Design the front panel between the skirt and the scanner's slot of a delivery robot. Datum: the middle of the vertical plate that carries it, at road level; x right, y forward, z up, in mm.

- Skirt below: top at z 210.5, front at y 82. The slot above, z 398 to 429, stays open.
- Front shape shared with the neighbours: an arc to creases at x ±265, 14 further back, then flat to corners at x ±390, 45 back.
- A scanner, 50 x 50, stands up through the top, centred at y 33.
- Two 19 mm ultrasonic probes at x ±60, z 354, square to the face.
- Behind the face: 32 diodes at z 233, 16.7 apart. Behind each flat: ten white and six amber ones.
- Rain, sun, stone chips. 60 a year; tools must be cheap.

It is a wide, shallow shell with one open side, which suits vacuum forming: one cheap mould, a 3 mm ASA wall, 1 degree of draft and 5 mm edges. The sheet must start at 6 mm: it stretches from the opening's 0.145 m2 to 0.26 m2 of wall, which leaves 3.3 mm on average and less in the corners. Its front stands 81 mm ahead of the plate at the foot and 75 at the top. The rim ends 0.2 mm short of the plate, so the fixing blocks bonded inside it touch first, not the thin edge. A butyl bead along the rim must keep the rain out of that gap.

The openings come after forming. A notch 56 wide and 61 deep in the top leaves 3 mm round the scanner's sides and front, enough for a formed part's tolerance; a soft seal must close it, to keep the rain off the lamp boards. The diodes shine through 64 holes of 9 mm, so the strip and lamp boards can be fixed dry behind the wall, with lenses in front.

The probes sit in a field 198 x 44, sunk by 1 mm. Their holes are drilled square to the face in a jig.

The model, in CadQuery:

```python
"""Lower panel, in the robot's coordinates: x points to the robot's left, y to the rear, and the plate's front face lies at y = -455."""

import math
import cadquery as cq

SIDES = (-1, 1)
HALF_WIDTH = 390
WALL = 3
DRAFT = 1
EDGE_R = 5
BOND_LINE = 0.18
CREASE_X, CREASE_BACK, CORNER_BACK = 265, 14, 45  # in plan the front is an arc between two creases, then two flat facets
FASCIA_Y = -455  # the front face of the plate that carries the panel
PANEL_LINE = ((-536, 213), (-530, 396))
FIELD_Z, FIELD_SIZE, FIELD_DEPTH, FIELD_PITCH = 354, (198, 44), 1, 120
STRIP_Z = 233
STRIP_LEDS = 32
STRIP_PITCH = 1000 / 60
SCANNER_Y = -488
SCANNER_SIZE = (50, 50, 70)
PROBE_D, LED_HOLE = 19, 9


def sin(degrees):
    return math.sin(math.radians(degrees))


def cos(degrees):
    return math.cos(math.radians(degrees))


def tan(degrees):
    return math.tan(math.radians(degrees))


FRONT_R = (CREASE_X**2 + CREASE_BACK**2) / (2 * CREASE_BACK)
FACET_ANGLE = math.degrees(math.atan2(CORNER_BACK - CREASE_BACK, HALF_WIDTH - CREASE_X))


def plan_plane(line):
    """The plane square to a cover's leaning middle line, at its foot."""
    (y0, z0), (y1, z1) = line
    return cq.Plane((0, y0, z0), (1, 0, 0), (0, y1 - y0, z1 - z0))


def on_front(line, x, z):
    """The plane that touches a front cover at x and z; its normal points outward."""
    plane = plan_plane(line)
    if abs(x) < CREASE_X:
        turn, back = math.degrees(math.asin(x / FRONT_R)), FRONT_R - math.sqrt(FRONT_R**2 - x**2)
    else:
        turn, back = math.copysign(FACET_ANGLE, x), CREASE_BACK + (abs(x) - CREASE_X) * tan(FACET_ANGLE)
    foot = plane.toWorldCoords((x, back, 0))
    spot = foot + plane.zDir * ((z - foot.z) / plane.zDir.z)
    return cq.Plane(spot, plane.xDir * cos(turn) + plane.yDir * sin(turn), plane.xDir * sin(turn) - plane.yDir * cos(turn))


def on_corner(side):
    """The facet of the lower panel, with its origin on the crease at road level."""
    return on_front(PANEL_LINE, side * CREASE_X, 0)


def prow(line, inset, half=HALF_WIDTH, edge=EDGE_R):
    """The front's plan, drawn out along a middle line."""
    crease = (CREASE_X - inset * sin(FACET_ANGLE), CREASE_BACK + inset * cos(FACET_ANGLE))
    corner = (half - inset, crease[1] + (half - inset - crease[0]) * tan(FACET_ANGLE))
    rear = (corner[0] + 300 * tan(DRAFT), corner[1] + 300)
    body = (
        cq.Workplane("XY")
        .workplane(offset=-600)
        .moveTo(-crease[0], crease[1])
        .threePointArc((0, inset), crease)
        .lineTo(*corner)
        .lineTo(*rear)
        .lineTo(-rear[0], rear[1])
        .lineTo(-corner[0], corner[1])
        .close()
        .extrude(1200)
    )
    body = body.edges("|Z").edges(">>Y[1]").fillet(edge + 3 - inset)
    body = body.edges("|Z").edges("<Y").fillet(30 - inset)
    return cq.Workplane(obj=body.val().moved(plan_plane(line).location))


def course(z0, z1, inset, rim=FASCIA_Y):
    """The room between a cover's floor and its top, which open toward the rim by the draft."""
    rise = 300 * tan(DRAFT)
    return (
        cq.Workplane("YZ")
        .workplane(offset=-(HALF_WIDTH + 50))
        .polyline([(rim + 20, z0 + inset), (rim + 20, z1 - inset), (rim - 280, z1 - inset - rise), (rim - 280, z0 + inset + rise)])
        .close()
        .extrude(2 * (HALF_WIDTH + 50))
    )


def rim_heights(line):
    """Floor and top of a low front cover, where its mould opens."""
    return line[0][1] - 1.5, line[1][1] + 1.5


def edge_radius(inset, outside=EDGE_R):
    return outside - 0.85 * inset


def panel_body(inset):
    field = (
        cq.Workplane(on_front(PANEL_LINE, 0, FIELD_Z))
        .workplane(offset=-15)
        .slot2D(*(v + 1.4 * inset for v in FIELD_SIZE))
        .extrude(30)
        .cut(prow(PANEL_LINE, inset + FIELD_DEPTH))
    )
    if inset:
        field = field.faces(">Y").edges().chamfer(0.9 * FIELD_DEPTH)
    return (
        prow(PANEL_LINE, inset)
        .intersect(course(*rim_heights(PANEL_LINE), inset))
        .faces("<Z or >Z")
        .edges()
        .filter(lambda e: e.Center().y < FASCIA_Y + 19)
        .fillet(edge_radius(inset))
        .cut(field)
    )


def shell(body, rim, wall=WALL):
    """A front cover's wall, trimmed just short of its rim, so that it stands on its bosses."""
    behind = cq.Workplane("XZ", origin=(0, rim - BOND_LINE, 0)).rect(1000, 1000).extrude(-50)
    return body(0).cut(behind).cut(body(wall))


STRIP_XS = [(FRONT_R - WALL) * math.sin((k - (STRIP_LEDS - 1) / 2) * STRIP_PITCH / (FRONT_R - WALL)) for k in range(STRIP_LEDS)]
RUNNING_LEDS = [(12 + 18 * k, 233) for k in range(4)] + [(74 + 4.5 * k, 250 + 17 * k) for k in range(5 + 1)]
AMBER_LEDS = [(98, 232), (112, 240), (102, 254), (112, 268), (108, 286), (112, 304)]


def corner_spots(side, spots):
    return [on_corner(side).toWorldCoords((side * u, z, -WALL)) for u, z in spots]


def lamp_holes():
    """The lamps' places as (x, z), seen from the front."""
    return [(x, STRIP_Z) for x in STRIP_XS] + [(p.x, p.z) for s in SIDES for p in corner_spots(s, RUNNING_LEDS + AMBER_LEDS)]


def scanner_notch():
    return (
        cq.Workplane("XY", origin=(0, FASCIA_Y, PANEL_LINE[1][1] - 8))
        .rect(SCANNER_SIZE[0] + 6, 2 * (FASCIA_Y - SCANNER_Y) + SCANNER_SIZE[1] + 6)
        .extrude(16)
        .edges("|Z")
        .fillet(5)
    )


panel = shell(panel_body, FASCIA_Y)
for s in SIDES:
    probe = cq.Workplane(on_front(PANEL_LINE, s * FIELD_PITCH / 2, FIELD_Z)).workplane(offset=-FIELD_DEPTH - 8)
    panel = panel.cut(probe.circle(PROBE_D / 2).extrude(16))
panel = panel.cut(cq.Workplane("XZ", origin=(0, FASCIA_Y, 0)).pushPoints(lamp_holes()).circle(LED_HOLE / 2).extrude(100))
panel = panel.cut(scanner_notch())

result = panel
```
